- Carries a drone's stabilised camera, up to 19 g in all, on four soft dampers, and limits its yaw. Datum: yaw axis and the top of the yaw motor; x forward, mm.
- Dampers: at (±6.5, ±15.5). Each has a neck 3.2 across and 1 long between its shoulder and its barb, and is pulled through by hand.
- Motor: below, 12 across and 6 high. Two M1.6 threads at y ±3.5, and a 2.8 centring boss, 0.6 high.
- Under the motor turns an arm, 6 to 7 below the datum, with two horns that reach 8.2 from the axis. When it has turned 32° either way, a horn's flat lies parallel to x, 1.5 off it, on the forward side. There it must be stopped.
- The motor's peak torque is 4 mN·m.
- Every gram counts; 500,000 a year.

The dampers' necks call for a 1 mm sheet, and the stop must reach down past the motor. One stamping in 5052-H32 does both, since that alloy bends well; it is then tumbled and anodised, so that no burr cuts the silicone.

The outline follows the load: a bar 9 mm wide under the motor's screws, and an ear across each pair of dampers, with 3.6 mm from hole centre to edge. The damper holes are 3.2 mm, to fit the necks.

The stop is a finger, 3 mm wide, bent down at the front with a 1 mm inner radius. Its width puts each side 1.5 mm from the centreline, where a horn meets it flat at 32°. It stands 7.2 mm from the axis, 1.2 mm clear of the motor, and reaches 7 mm down, over the horns' full thickness. The motor's peak pushes on it with 4/7.7 = 0.5 N.

A 3 mm hole centres the motor's boss, and two 1.9 mm holes take its screws.

CAD program (OpenSCAD, mm):

```openscad
// Gimbal plate.

$fn = 96;

M16_CLEAR = 1.9;
SHEET = 1;
BEND_R = 1;
GIMBAL_H = 6;
GIMBAL_HOLES = 7;
PILOT_HOLE = 3;
FINGER_R = 7.2;
FINGER_W = 3;
DAMPER_NECK = 3.2;
DAMPER_GRID = [13, 31];

eps = 0.01;

// An L of sheet: its foot runs along x from the origin, and the inside of its upright stands at reach.
module bent_strip(reach, height, width, t = SHEET, radius = BEND_R) {
    bend = [reach - radius, t + radius];
    steps = 24;
    rotate([90, 0, 0])
        linear_extrude(width, center = true)
            polygon(concat(
                [[0, 0]],
                [for (i = [0:steps]) let (a = -90 + 90 * i / steps)
                    bend + (radius + t) * [cos(a), sin(a)]],
                [[reach + t, height], [reach, height]],
                [for (i = [0:steps]) let (a = -90 * i / steps)
                    bend + radius * [cos(a), sin(a)]],
                [[0, t]]
            ));
}

FINGER_L = GIMBAL_H + 2 * SHEET;
PLATE_W = 9;
PLATE_EAR_R = 3.6;

// A gimbal motor's pilot and its two screws.
module motor_holes() {
    circle(d = PILOT_HOLE);
    for (y = [-1, 1])
        translate([0, y * GIMBAL_HOLES / 2])
            circle(d = M16_CLEAR);
}

module plate_outline() {
    difference() {
        offset(r = -1.5) offset(delta = 1.5) {
            for (y = [-1, 1])
                hull()
                    for (x = [-1, 1])
                        translate([x * DAMPER_GRID[0] / 2, y * DAMPER_GRID[1] / 2])
                            circle(PLATE_EAR_R);
            square([PLATE_W, DAMPER_GRID[1]], center = true);
        }
        for (x = [-1, 1], y = [-1, 1])
            translate([x * DAMPER_GRID[0] / 2, y * DAMPER_GRID[1] / 2])
                circle(d = DAMPER_NECK);
    }
}

difference() {
    union() {
        linear_extrude(SHEET) plate_outline();
        translate([0, 0, SHEET])
            rotate([180, 0, 0])
                bent_strip(FINGER_R, FINGER_L, FINGER_W);
    }
    translate([0, 0, -eps])
        linear_extrude(SHEET + 2 * eps) motor_holes();
}
```
